Design the hollow shaft that tilts a drone's canard, with the motor's wires running through it. Distances are mm along the axis, outboard positive.

From the inner end: a gear wheel with a 15 bore sits from −20 to 1 and is held by one radial M3 screw at −6. Two bearings, 15 × 24 × 5, follow at 1 to 6 and 29 to 34. Only their inner rings may be touched; 17.6 across is safe. The canard's root is at 39. It is bonded to a 12 mm carbon tube that must enter this shaft as far as 0, and it has two dogs, 3.9 wide and 2.8 long, to set its angle. They lie on opposite sides of the tube, in line with the wheel's screw.

Three motor leads of 2.6 need a way through, inside a liner of 8. The propeller pulls 37 N at 318, and the gear can bring 3.2 N m. Travel is 100°. We make 80 a year.

Bending from the propeller sizes this shaft. At the outer bearing it is 37 N × 286 mm = 10.6 N m.

The tube needs a 12.1 mm socket inside a 15 mm bearing, so only 1.44 mm of wall is left. Even without the tube's help that gives 10,600 / 190 = 56 MPa. Titanium grade 2 takes this easily, weighs little more than half as much as steel, and does not corrode against carbon.

It is turned from bar. One sliding diameter of 14.98 mm serves the wheel and both bearings, so everything goes on from the inner end. A collar of 17.6 mm at the outer end rests on the bearing's inner ring.

The socket ends at 0 in a shoulder, which sets the tube's depth before the glue. From there in, the bore is 8 mm for the lined leads, and the 3.5 mm wall has enough metal for the M3 thread. A slot across the collar, 4 mm wide and 3 mm deep, takes the canard's dogs.

CAD program (FreeCAD, mm):

```python
"""Spindle."""

import FreeCAD as App
import Part
from FreeCAD import Vector

SIDE_X = 86
BOND = 0.1
SLIP = 0.02
CANARD_X = SIDE_X + 1
DOG_W = 4
DOG_L = 3
BLOCK_X = 48
BLOCK_L = 34
TILT_BEARING = (15, 24, 5)
NOSE_D = 17.6
CANARD_SPAR_D = 12
SPAR_SOCKET = CANARD_SPAR_D + BOND
GEAR_Z = -20
WHEEL_SCREW_Z = -6


def turned(*profile):
    """A solid of revolution about z from (radius, z) corners."""
    points = [Vector(r, 0, z) for r, z in profile]
    face = Part.Face(Part.makePolygon(points + points[:1]))
    return face.revolve(Vector(0, 0, 0), Vector(0, 0, 1), 360)


SPINDLE_END, SPINDLE_BORE = CANARD_X - BLOCK_X, 8


def spindle_profile():
    """The outside from the inner end: one sliding seat for the wheel and both 6802, then the collar."""
    r = (TILT_BEARING[0] - SLIP) / 2
    return [(r - 0.6, GEAR_Z), (r, GEAR_Z + 0.6), (r, BLOCK_L), (NOSE_D / 2, BLOCK_L), (NOSE_D / 2, SPINDLE_END)]


socket = SPAR_SOCKET / 2
spindle = turned((SPINDLE_BORE / 2, GEAR_Z), *spindle_profile(), (socket, SPINDLE_END), (socket, 0), (SPINDLE_BORE / 2, 0))
screw_hole = Part.makeCylinder(3 / 2, 10, Vector(0, 0, WHEEL_SCREW_Z), Vector(1, 0, 0))
dog_slot = Part.makeBox(2 * NOSE_D, DOG_W, DOG_L, Vector(-NOSE_D, -DOG_W / 2, SPINDLE_END - DOG_L))

result = spindle.cut(screw_hole).cut(dog_slot)
Part.show(result)
```
